- Keeps things from sliding off the end of a shaft, in two kinds of place on a glass lifter.
- Six places: the end of a 20 mm hinge pin, which has an M8 thread in its middle. The pin stands 2.5 mm proud of its fork, and a loose shim ring of 28 mm outside diameter fills most of that. The ring must not escape.
- One place: the top of a 30 mm steering post, also with an M8 thread. A steering bracket with a 30 mm bore stands 0.5 mm above the post's end and has to be held down.
- The screws are M8 hexagon bolts, 13 mm across flats.
- Loads along the axis are small: drift of the pins, and up to 500 N when someone pulls the handle upward.
- Outdoors, in rain. 1,050 a year.

One washer for both places saves a part number, so the larger bore sets the diameter. At 34 mm it overlaps the edge of the bracket's 30 mm bore by 2 mm, enough for a 500 N pull. On the hinge pins it covers the 28 mm shim ring completely.

The hole is 9 mm, normal clearance for M8. The thickness is 4 mm, because the washer spans an open bore and is clamped only in its middle; a thin one would dish under the bolt and press only weakly on the bracket: 2 mm would yield at about 3 kN. At full torque even this one dishes: an M8 of class 8.8 gives about 17 kN, and over the bracket's bore 4 mm of S355 yields at about 12 kN. There the washer dishes by 0.5 mm at most, until it lies on the post's end, and it still holds the bracket down.

It is a plain disc, so I cut it by laser from S355 plate, which needs no press tool. Tumbling takes the edge off, and zinc plating protects it from rain without the thickness of paint under the bolt head.

The part in CadQuery (millimetres):

```python
"""Small washer."""

import cadquery as cq

CLEAR = {3: 3.2, 4: 4.5, 5: 5.5, 6: 6.6, 8: 9, 10: 11, 12: 13.5}
PIN_20 = {"washer": 34, "thick": 4, "screw": 8}


def washer(bore, outside, thick):
    return cq.Workplane("XY").circle(outside / 2).circle(bore / 2).extrude(thick)


size = PIN_20

result = washer(CLEAR[size["screw"]], size["washer"], size["thick"])
```
